Needed 20,000 times a year, this rod extends the upright of a laboratory probe stand and is unscrewed by hand for storage, when no piece may be longer than 250 mm. It stands on the flat end of a lower rod, 8 mm across, which has an M5 thread 12 mm deep in its middle; from that joint it must rise at least 140 mm, and a clamp made for 8 mm rods has to slide across the joint. The clamp's arm carries a 150 g probe 113 mm from the rod's axis, the joint is tightened to about 300 N mm, and the stand is splashed and wiped with water or 70% ethanol.

The clamp must pass the joint, so the rod has the same 8 mm diameter as the one below and carries its thread on a stud inside that outline.

Rod and stud are turned in one piece from bright 303 stainless bar. It machines well and needs no coating against water or ethanol, so the clamp has none to scratch off.

The body is 195 mm long, 55 mm more than the height asks. With the 10 mm stud it packs at 205 mm.

The stud starts with a relief 2 mm long and 3.9 mm across, under the thread's core. The threading tool runs out there, and the shoulder can close fully on the lower rod. The remaining 8 mm is M5, ten turns, and the stud ends 2 mm short of the end of the mating thread.

The relief is the weakest section. The probe's moment is 0.15 × 9.81 × 113 = 166 N mm. Even without help from the shoulder, that gives 166 × 32 / (π × 3.9³) = 29 MPa, low for this steel.

The model, in OpenSCAD:

```openscad
// Upper rod, drawn upside down: its free top end is at z = 0, the joint at z = ROD_L, and the stud points up.

$fn = 96;

ROD_D = 8;
ROD_L = 195;
ROD_CHAMFER = 0.5;
ROD_THREAD = 5;
ROD_STUD = 10;
ROD_RELIEF_D = 3.9;
ROD_RELIEF_L = 2;

module rod() {
    rotate_extrude()
        polygon([
            [0, 0],
            // bar, chamfered at both ends
            [ROD_D / 2 - ROD_CHAMFER, 0],
            [ROD_D / 2, ROD_CHAMFER],
            [ROD_D / 2, ROD_L - ROD_CHAMFER],
            [ROD_D / 2 - ROD_CHAMFER, ROD_L],
            // thread relief
            [ROD_RELIEF_D / 2, ROD_L],
            [ROD_RELIEF_D / 2, ROD_L + ROD_RELIEF_L],
            // threaded stud, chamfered at the tip
            [ROD_THREAD / 2, ROD_L + ROD_RELIEF_L],
            [ROD_THREAD / 2, ROD_L + ROD_STUD - ROD_CHAMFER],
            [ROD_THREAD / 2 - ROD_CHAMFER, ROD_L + ROD_STUD],
            [0, ROD_L + ROD_STUD]
        ]);
}

rod();
```
